This is the drum that holds a camera crane's tilt drive: bearing, strain wave gear and motor on one axis. Depths run from the output face.

- Crossed roller bearing, 95 mm outside, 15 mm deep, flush with the face; eight M4 screws on an 83 mm circle from 0° reach 9.4 mm past it.
- The gear's flexible cup, 51 mm across, turns between 19 and 47.8 mm, the last 7.5 mm inside the circular spline.
- Circular spline, 70 mm outside, seats at 40.3 mm and goes in from the back; twelve M3 screws on a 62 mm circle reach 4.5 mm in.
- Motor adapter enters the back with a 70 mm pilot; four M4 on an 83 mm circle from 0°, 8 mm in.
- Side plates, 80 mm apart, close on both ends; six M4 each on a 108 mm circle from 30°, 10 mm in.

Peak torque 50 N m; the camera and cradle weigh 18 kg. Twelve a year.

Bearing and gear must run on one centre, so both seats belong in one turned piece. I use 6061-T6, 120 mm in diameter and 80 mm long.

The bearing's 95 mm seat is bored from the front and the 70 mm bore for spline and adapter from the back. The second chucking has to be set true to the first. Between them stands a web 11 mm thick with a 54 mm opening, which clears the cup. The spline screws to its back. At 50 N m, twelve M3 on a 31 mm radius carry about 134 N each.

Behind the bearing a 74 mm relief keeps the housing off its inner ring and still leaves 2.5 mm beside the M4 threads.

The outside diameter comes from the side plates' screws: at 120 mm they have 4 mm of metal outside them and 4.5 mm to the bearing's seat. All bolt circles are drilled after turning.

The model, in CadQuery:

```python
"""Tilt housing."""

import math
import cadquery as cq

FORK_GAP, PLATE_T = 80, 10  # between the side plates, and the thickness of each
PITCH = {3: 0.5, 4: 0.7}
TAP_DRILL = {3: 2.5, 4: 3.3}

# bolted crossed roller bearing
RING_OD, RING_B = 95, 15
RING_PITCH, RING_ROLLER = 66, 6
RING_N, RING_OUTER_PCD, RING_M = 8, 83, 4
RING_SINK = 4.4

# strain wave cup set
GEAR_SIZE, GEAR_OD, GEAR_W = 20, 70, 7.5
GEAR_PCD, GEAR_M = 62, 3
GEAR_LENGTH, GEAR_PROUD = 33.5, 4.7
GEAR_PD = GEAR_SIZE * 2.54
GEAR_CUP = GEAR_LENGTH - GEAR_W - GEAR_PROUD

# strain wave joint; depths run from the housing's output face inward
OD, LENGTH = 120, FORK_GAP
CUP_AT = 19
SPLINE_AT = CUP_AT + GEAR_CUP
ADAPTER_T, ADAPTER_PCD, ADAPTER_M = 8, 83, 4

DRUM_PCD = 108  # screws of the side plates
EDGE = 0.5  # the usual lead-in chamfer


def holes(body, d, depth, pcd, n, z, up, start=0, lead=0):
    """A circle of blind holes from height z, in a face that looks up (1) or down (-1)."""
    tools = (
        cq.Workplane("XY", origin=(0, 0, z + up * lead))
        .polarArray(pcd / 2, start, 360, n)
        .circle(d / 2)
        .extrude(-up * (depth + lead))
    )
    return body.cut(tools)


def tap(body, m, length, grip, pcd, n, z, up, start=0):
    """Blind tapped holes, drilled two pitches deeper."""
    depth = math.ceil(length - grip + 1.5 * PITCH[m])
    body = holes(body, m, depth, pcd, n, z, up, start, lead=0.5)
    return holes(body, TAP_DRILL[m], depth + math.ceil(2 * PITCH[m]), pcd, n, z, up, start)


relief = (RING_PITCH + RING_ROLLER) // 2 + 1
web = SPLINE_AT - 4 * GEAR_M + 1
cup = math.ceil(GEAR_PD / 2 + 1.5)
inside = [
    (RING_OD / 2, 0),
    (RING_OD / 2, -RING_B),
    (relief, -RING_B),
    (relief, -web),
    (cup, -web),
    (cup, -SPLINE_AT),
    (GEAR_OD / 2, -SPLINE_AT),
    (GEAR_OD / 2, -LENGTH),
]
outside = [(OD / 2, -LENGTH), (OD / 2, 0)]

housing = (
    cq.Workplane("XZ")
    .polyline(inside + outside)
    .close()
    .revolve(360, (0, 0, 0), (0, 1, 0))
    .faces("<Z or >Z")
    .edges()
    .chamfer(EDGE)
)

# bearing ring, circular spline and motor adapter
housing = tap(housing, RING_M, 20, RING_B - RING_SINK, RING_OUTER_PCD, RING_N, -RING_B, 1)
housing = tap(housing, GEAR_M, 12, GEAR_W, GEAR_PCD, 12, -SPLINE_AT, -1)
housing = tap(housing, ADAPTER_M, 16, ADAPTER_T, ADAPTER_PCD, 4, -LENGTH, -1)

# near and far side plates
housing = tap(housing, 4, 20, PLATE_T, DRUM_PCD, 6, 0, 1, start=30)
housing = tap(housing, 4, 20, PLATE_T, DRUM_PCD, 6, -LENGTH, -1, start=30)

result = housing
```
